- Covers the power terminals on a motor's side and anchors the cable. Datum: midway between two M2.5 threads at x = ±13, on their hard seats, which stand 2 mm off the motor.
- Cable: 7 mm, its axis 5 mm above the seats, leaving toward −y. It arrives with its plug already fitted, so it cannot be threaded through a hole.
- On the jacket: a brass ferrule, hexagon 9 across flats, 4 long; and a rubber grommet, 10.5 wide, with a flange 13 × 9 × 1.2 that lies inside the wall.
- A 100 N pull, a push or a twist must not reach the solder joints.
- Under it: a board tongue 9.5 high at y 2.7 to 4.3; an earth screw 3.9 high
- A sponge gasket below the rim pushes with 25 N
- Height limit: 18 mm
- Live parts at 48 V; 105 °C, splash
- 5,000 a year

The cable comes with its plug on, so the hood has to drop over it. The front wall has an arch 10 mm wide, open at the bottom, that squeezes the 10.5 mm grommet as the screws go down.

Behind the wall a cage hangs from the roof. Two ribs, 1.3 mm thick, trap the ferrule along the cable, and two cheeks hold its flats against twist, with 0.15 mm of play all round at the mouth; the draft narrows that to 0.09 mm at the top of the flats, and to 0.07 mm along the cable at the ferrule's top. The pull goes from jacket to hood to screws and misses the solder. The 100 N still has to be tested.

The shell is 33 × 28 mm and 12.5 mm high with 1.8 mm walls, which leaves 1.2 mm over the board's tongue. The back corners are cut down to ears 4 mm thick, outside the sealed room, so the screws pierce no seal. Flame-retardant PBT with glass suits live parts at 105 °C. Walls and cage are drafted, and the mould opens straight.

The model, in build123d:

```python
"""Power hood."""

from math import radians, tan
from build123d import *

DRAFT = 1
M25_HOLE = 2.9
POWER_HOOD = (33, 28, 26)
HOOD_H, HOOD_WALL, HOOD_R, HOOD_DRAFT = 12.5, 1.8, 3.5, 1.5
HOOD_BACK, HOOD_EAR_T, HOOD_NOTCH, HOOD_NOTCH_R = 7.5, 4, 2.9, 1
CABLE_D, CABLE_H = 7, 5
SQUEEZE = 0.5
GROMMET_W = 10
FERRULE_AF = 9
FERRULE_L = 4
CAGE_FROM, CAGE_RIB, CAGE_PLAY = 3.4, 1.3, 0.15  # the ferrule's pocket, behind the hood's front face


def slope(angle):
    return tan(radians(angle))


def corners(x, y):
    return [(x, y), (-x, y), (-x, -y), (x, -y)]


def edges_at(builder, z):
    return builder.edges().filter_by(lambda e: abs(e.bounding_box().min.Z - z) + abs(e.bounding_box().max.Z - z) < 1e-3)


def hood_front(size):
    """The face where the cable leaves; a hood's origin lies between its screws, and the cable leaves toward -y."""
    return HOOD_BACK - size[1]


def ferrule_place(size):
    return hood_front(size) + CAGE_FROM + CAGE_RIB + CAGE_PLAY + FERRULE_L / 2


def hood_outline(size, inset=0):
    width, length, _ = size
    with BuildSketch() as outline:
        with Locations((0, HOOD_BACK - length / 2)):
            RectangleRounded(width - 2 * inset, length - 2 * inset, HOOD_R - inset)
    return outline.sketch


def hood_notches(size, more=0):
    """The two corners that are left open for the ears."""
    width, _, pitch = size
    inward = width / 2 - HOOD_NOTCH - more
    with BuildSketch() as notches:
        with Locations(*corners(pitch / 2 + inward, inward)[:2]):
            RectangleRounded(width, width, HOOD_NOTCH_R + more)
    return notches.sketch


def hood_room(size, wall=HOOD_WALL):
    with BuildSketch() as room:
        add(hood_outline(size, wall))
        add(hood_notches(size, wall), mode=Mode.SUBTRACT)
    return room.sketch


def arch(width, foot, y):
    """A section that is round about the cable, and widens down to its foot."""
    with BuildSketch(Plane.XZ.offset(-y)) as shape:
        with BuildLine():
            top = CenterArc((0, CABLE_H), width / 2, 3, 174)
            spread = width / 2 + (CABLE_H - foot) * slope(3)
            Polyline(top @ 1, (-spread, foot), (spread, foot), top @ 0)
        make_face()
    return shape.sketch


def ferrule_cage(size):
    """Hangs from the hood's roof: two ribs stop the ferrule against pull and push, two cheeks hold its flats against twist."""
    width, length, depth = FERRULE_AF + 2 * CAGE_PLAY, FERRULE_L + 2 * CAGE_PLAY, HOOD_H - HOOD_WALL / 2 - SQUEEZE
    with BuildPart() as cage:
        with BuildSketch(Plane.XY.offset(SQUEEZE)):
            with Locations((0, ferrule_place(size))):
                RectangleRounded(width + 2 * CAGE_RIB, length + 2 * CAGE_RIB, 1)
        extrude(amount=depth, taper=-0.5)
        with BuildSketch(Plane.XY.offset(SQUEEZE)):
            with Locations((0, ferrule_place(size))):
                Rectangle(width, length)
        extrude(amount=depth, taper=0.5, mode=Mode.SUBTRACT)
        extrude(arch(CABLE_D + 2 * CAGE_PLAY, 0, ferrule_place(size)), amount=length, both=True, mode=Mode.SUBTRACT)
    return cage.part


size = POWER_HOOD

with BuildPart() as shell:
    extrude(hood_outline(size), amount=HOOD_H, taper=HOOD_DRAFT)
    fillet(edges_at(shell, HOOD_H), 1.2)
    extrude(Plane.XY.offset(HOOD_EAR_T) * hood_notches(size), amount=HOOD_H, taper=-DRAFT, mode=Mode.SUBTRACT)
    extrude(hood_room(size), amount=HOOD_H - HOOD_WALL, taper=DRAFT, mode=Mode.SUBTRACT)
    extrude(arch(GROMMET_W, -1, hood_front(size)), amount=CAGE_FROM, both=True, mode=Mode.SUBTRACT)
    add(ferrule_cage(size))
    with Locations(*corners(size[2] / 2, 0)[:2]):
        Hole(M25_HOLE / 2)

result = shell.part
```
